- Hangs a servo motor, shaft up, under a robot's shoulder reducer, and keeps the reducer's grease out of the motor room.
- Datum: motor axis, and the underside of the deck plate at z = 0.
- Deck: 18 mm thick, bore 124 H7, six M5 threads on a 138 mm circle in its underside. The reducer sits on its top.
- Motor: flange 80 mm square and 8 thick, 106 across its corners. Pilot 70 mm and 3 high; four M6 screws on a 90 mm circle, put in from below. Its face must lie at z = 1 to suit the input gear.
- Room: 154 mm across down to z = −10. Nothing may rise above z = 18.
- Load: 2.4 kg of motor and 7.2 N m of peak torque.
- Grease above, dry air below. 400 a year.

Everything here is round and must share one axis, so I turn it from 6061 bar and drill it in a jig.

- It is a cup. A 150 mm rim, 8 mm deep, seats under the deck, and a spigot with 0.04 mm of play centres it in the 124 bore.
- The 110 mm pocket lets the motor's 106 mm corners rise to the web at z = 1.
- The web is 16 mm thick and ends at z = 17, 1 mm short of the reducer.
- The M6 holes are blind, so grease can't creep down the threads. With 10 mm of thread and the drill's point, they still leave about 1.5 mm of web.
- Two O-rings close the flange's joints: a 2 mm cord in a groove round the spigot, and a 1.5 mm cord in a recess round the motor's pilot.

CAD program (CadQuery, mm):

```python
"""J1 motor flange. A cup that hangs its motor in the deck's bore; z = 0 is the face of its rim that seats."""

import math
import cadquery as cq


def polar(radius, angle):
    return radius * math.cos(math.radians(angle)), radius * math.sin(math.radians(angle))


def circle_of(pcd, count, start=0):
    return [polar(pcd / 2, start + 360 * k / count) for k in range(count)]


def rise(run, angle):
    return run * math.tan(math.radians(angle))


PITCH = {3: 0.5, 4: 0.7, 5: 0.8, 6: 1, 8: 1.25, 10: 1.5, 12: 1.75}
TAP_DRILL = {3: 2.5, 4: 3.3, 5: 4.2, 6: 5, 8: 6.8, 10: 8.5, 12: 10.2}
CLEAR = {3: 3.4, 4: 4.5, 5: 5.5, 6: 6.6, 8: 9}
PLAY = 0.04
LEAD_IN = 0.5
GROOVE_W = 2.65
GROOVE_DEPTH = 1.6
RECESS_W = 2
RECESS_DEPTH = 1.2
FRAME_80 = dict(square=80, corner=106, flange=8, pilot=70, pcd=90, screw=6, shaft=19, reach=40, key=6, rotor=44, radial=392)
FLANGE_RIM = 8
FLANGE_WEB = 16
FLANGE_GAP = 1
MOTOR_THREAD = 10
MOTOR_BACK = FLANGE_WEB + FLANGE_GAP  # from a reducer's seat to its motor's face
TOP_T = 18
J1_FLANGE = dict(rim=150, spigot=124, deck=TOP_T, pocket=110, screws=circle_of(138, 6), motor=FRAME_80)


def turned(profile):
    """Revolves (radius, z) about the z axis."""
    return cq.Workplane("XZ").polyline(profile).close().revolve(360, (0, 0), (0, 1))


def drill_depth(size, thread):
    return thread + 3 * PITCH[size]


def tapped(size, thread):
    """The tool for a blind tapped hole, from z = 0 up to the drill's point."""
    drill, depth = TAP_DRILL[size] / 2, drill_depth(size, thread)
    return turned([(0, 0), (size / 2, 0), (size / 2, thread), (drill, thread), (drill, depth), (0, depth + rise(drill, 31))])


def motor_holes(frame):
    return circle_of(frame["pcd"], 4, 45)


def flange_groove(flange):
    """Where the O-ring's groove begins on the spigot."""
    return flange["deck"] - MOTOR_BACK + 4


def motor_seat(flange):
    """From the pocket's mouth to the motor's pilot, by the O-ring's recess."""
    pocket, pilot, floor = flange["pocket"] / 2, flange["motor"]["pilot"] / 2, flange["deck"] - MOTOR_BACK
    recess = floor + RECESS_DEPTH
    return [(pocket + LEAD_IN, -FLANGE_RIM), (pocket, LEAD_IN - FLANGE_RIM), (pocket, floor), (pilot + RECESS_W, floor), (pilot + RECESS_W, recess), (pilot + 0.3, recess), (pilot, recess + 0.3)]


flange = J1_FLANGE
motor = flange["motor"]

rim, spigot, pilot = flange["rim"] / 2, (flange["spigot"] - PLAY) / 2, motor["pilot"] / 2
end, floor, groove = flange["deck"] - FLANGE_GAP, flange["deck"] - MOTOR_BACK, flange_groove(flange)
cup = turned([(rim - LEAD_IN, -FLANGE_RIM), (rim, LEAD_IN - FLANGE_RIM), (rim, 0), (spigot, 0),
              (spigot, groove), (spigot - GROOVE_DEPTH, groove), (spigot - GROOVE_DEPTH, groove + GROOVE_W), (spigot, groove + GROOVE_W),
              (spigot, end - LEAD_IN), (spigot - LEAD_IN, end), (pilot, end), *reversed(motor_seat(flange))])

screw_holes = (
    cq.Workplane("XY")
    .workplane(offset=-FLANGE_RIM - 1)
    .pushPoints(flange["screws"])
    .circle(CLEAR[5] / 2)
    .extrude(FLANGE_RIM + 2)
)
cup = cup.cut(screw_holes)

thread = tapped(motor["screw"], MOTOR_THREAD)
for x, y in motor_holes(motor):
    cup = cup.cut(thread.translate((x, y, floor)))

result = cup
```
